The front of a large terminal box needs a removable wall for three M63 x 1.5 cable glands. Heights are from the box's underside, y from its middle.

The box's front face is 117 to each side at the bottom, 141 at height 18 and 143 at the rim, 135 high. Its window is 256 x 82 with 20 mm corners, centred at height 69. M8 threads sit at y = ±132, heights 22 and 122, in stops 2.8 mm proud of the face, with sponge between. The box's lid reaches 15 mm in front of the face and must seal on this piece's top edge too. Its sponge is 1.5 thick and is pressed to 1.

The glands stand 91.5 apart at height 69, with heads of 83. Their threads may be only 10 long. Their lock nuts are 70 across flats and 7 high. Fitters tighten the glands from outside, without a hand on the nut. IP55. 300 a year.

The lid's 15 mm less the 2.8 stops leaves 12.2, so the plate is 12 thick. It follows the box's front outline, and its top edge ends level with the rim for the lid to seal on.

A thread of 10 mm would not reach a 7 mm nut through 12 mm of plate. So each gland has a pocket on the inside, 9 deep, that leaves a 3 mm wall: 3 + 7 = 10. The pockets are 70.6 wide, so their sides hold the nut by its flats while the gland is turned. They are 82 high, which lets in the nut's corners at 80.8. All three lie within the box's window.

The gland holes are plain, 63.5 in diameter, and four 9 mm holes take the M8 screws. These holes let the plate drop by 0.5, which is all that the lid's sponge is squeezed. So the plate is held level with the rim, by a straightedge, while its screws are tightened. 6061 sheet is light and easy to mill. The outline is laser-cut, and only the pockets need the mill.

CAD program (FreeCAD, mm):

```python
"""Entry plate, lying on its inner face at z = 0.

x runs across the box from its middle (the brief's y), y is the height from the box's underside, and z points out of the box.
"""

import math
import FreeCAD as App
import Part
from FreeCAD import Vector

CLEARANCE = {2: 2.2, 3: 3.4, 4: 4.5, 5: 5.5, 6: 6.6, 8: 9, 12: 13}
BIG_W, BIG_H, BIG_FOOT_W, BIG_KNEE = 286, 135, 234, 18
BIG_WINDOW = (256, 82, 20)
ENTRY_T, ENTRY_SCREWS = 12, [(y, z) for y in (-132, 132) for z in (22, 122)]
BIG_PLUG_PITCH = 91.5
BIG_PLUG_Z = 69
BIG_PLUG_THREAD = 63


def rounded(length, width, radius, height, at=(0, 0)):
    x, y = at
    block = Part.makeBox(length, width, height, Vector(x - length / 2, y - width / 2, 0))
    return block.makeFillet(radius, [e for e in block.Edges if e.BoundBox.ZLength > height / 2])


def holes(d, depth, places):
    return [Part.makeCylinder(d / 2, depth, Vector(x, y, 0)) for x, y in places]


BIG_DRAFT = math.tan(math.radians(1))


def big_levels():
    """Height and half width at the floor, the knee and the rim of the large box."""
    def lean(z):
        return BIG_DRAFT * (BIG_H - z)
    return [(0, BIG_FOOT_W / 2), (BIG_KNEE, BIG_W / 2 - lean(BIG_KNEE)), (BIG_H, BIG_W / 2)]


def entry_outline():
    side = [(y, z) for z, y in big_levels()]
    points = [Vector(y, z, 0) for y, z in [*side, *[(-y, z) for y, z in side[::-1]]]]
    return Part.Face(Part.makePolygon(points + points[:1]))


BIG_PLUGS, BIG_PLUG_HOLE = [(k * BIG_PLUG_PITCH, BIG_PLUG_Z) for k in (-1, 0, 1)], BIG_PLUG_THREAD + 0.5
LOCK_NUT, GLAND_WALL = (70, 7), 3  # across flats, height; a gland's shortest thread, 10 long, goes right through its nut


def nut_pockets():
    """Each holds a lock nut by its flats while the gland is turned from outside."""
    return [rounded(LOCK_NUT[0] + 0.6, BIG_WINDOW[1], 20, ENTRY_T - GLAND_WALL, at=at) for at in BIG_PLUGS]


part = entry_outline().extrude(Vector(0, 0, ENTRY_T))
for tool in holes(BIG_PLUG_HOLE, ENTRY_T, BIG_PLUGS):
    part = part.cut(tool)
for pocket in nut_pockets():
    part = part.cut(pocket)
for tool in holes(CLEARANCE[8], ENTRY_T, ENTRY_SCREWS):
    part = part.cut(tool)

result = part.removeSplitter()
Part.show(result)
```
